- A round ornament in the middle of a bookcase's frieze, above the door.
- Datum: its own centre, on the frieze's front face; z outward.
- The frieze is an oak board 28 thick.
- A moulding lies above it from 20 up, and another below from 23 down. Both stand 11 proud of the frieze.
- It should not stand out further than they do, where it would be knocked in carrying.
- It bears no load, but must not come off when dusted. No fixing may show.
- Its colour should match the frieze.
- Quantity: 100 a year.

A round part with a hidden fixing suits the lathe. The boss is turned in oak in one piece with a spigot on its back, 11.9 across and 10 long, to be glued into a 12 mm hole in the frieze. The spigot centres it and keys it against a sideways knock, which a flat back would leave to the glue alone. Its side offers the glue π × 11.9 × 10 = 374 mm², less than the 908 mm² of a flat back, but even at a cautious 1 N/mm² that holds some 370 N, far more than a duster's pull. It uses little more than a third of the board's thickness.

The head is 34 across, which leaves 3 to the moulding above and 6 to the one below. It is 10 high, so the mouldings protect it.

The rim rises straight for 1 mm, which avoids a feather edge against the frieze. A tight curve of 6.8 radius then leads into a flat dome of 31.6.

CAD program (CadQuery, mm):

```python
"""Boss."""

import cadquery as cq

BOSS_D, BOSS_HIGH, BOSS_KNEE, BOSS_RS = 34, 10, (13, 7.2), (31.6, 6.8)
SPIGOT_D, SPIGOT = 12, 10

result = (
    cq.Workplane("XZ")
    .moveTo(0, -SPIGOT)
    .lineTo(0, BOSS_HIGH)
    .radiusArc(BOSS_KNEE, BOSS_RS[0])
    .radiusArc((BOSS_D / 2, 1), BOSS_RS[1])
    .lineTo(BOSS_D / 2, 0)
    .lineTo(SPIGOT_D / 2 - 0.05, 0)
    .lineTo(SPIGOT_D / 2 - 0.05, -SPIGOT)
    .close()
    .revolve(360, (0, 0, 0), (0, 1, 0))
)
```
